- Front stop of a pin grinding fixture. The user pushes a hardened pin against it to set the overhang, then swings it away before grinding.
- Datum: axis of the M6 screw that clamps it to the flat end of a 10 mm post. The screw's head is 10 mm across.
- Pin centres lie 2 mm to the side of the datum and 37.5 to 47.1 mm above it, for pins of 0.5 to 10 mm.
- It must swing and slide with the screw loosened but not removed.
- The screw is 12 mm long, and the post's thread is 11 mm deep.
- Push: 5 N at the pin's centre, square to the face.
- Grit, coolant mist.
- Yearly need: 600.

Swinging and sliding on one screw call for a long slot. It is 6.4 mm wide and lets the screw sit 9.5 to 32.5 mm from the square end. With the blade 77 mm long, the tip reaches 44.5 to 67.5 mm, past the centre of every pin.

At 2.8 mm thick, the blade leaves 9.2 mm of screw in the post. It is 12.5 mm wide, so 3 mm of steel remains on each side of the slot. The slot weakens it, most with the screw near the square end: a 5 N push at 47 mm then bends it by about 0.07 mm, so the user should push lightly for repeatable lengths. The last 23 mm tapers to a 1.8 mm tip.

Pin ends would dent soft steel. The blade is laser-cut from C45, hardened, and ground flat on its faces, then blackened. The outline needs no tooling.

The part in CadQuery (millimetres):

```python
"""Blade. x = 0 is the square end, y = 0 the slot's middle, z = 0 the face on the post; the screw's axis sits at x = 9.5 to 32.5."""

import cadquery as cq

SLOT_W = 6.4
BLADE_L, BLADE_W, BLADE_T, BLADE_TIP, BLADE_TAPER = 77, 12.5, 2.8, 1.8, 23
BLADE_SLOT = (9.5, 32.5)

half = BLADE_W / 2

slot = (
    cq.Workplane("XY")
    .center(sum(BLADE_SLOT) / 2, 0)
    .slot2D(BLADE_SLOT[1] - BLADE_SLOT[0] + SLOT_W, SLOT_W)
    .extrude(BLADE_T)
)

blade = (
    cq.Workplane("XY")
    .polyline([(0, -half), (BLADE_L - BLADE_TAPER, -half), (BLADE_L, half - BLADE_TIP), (BLADE_L, half), (0, half)])
    .close()
    .extrude(BLADE_T)
    .edges("|Z")
    .fillet(0.6)
    .cut(slot)
)

result = blade
```
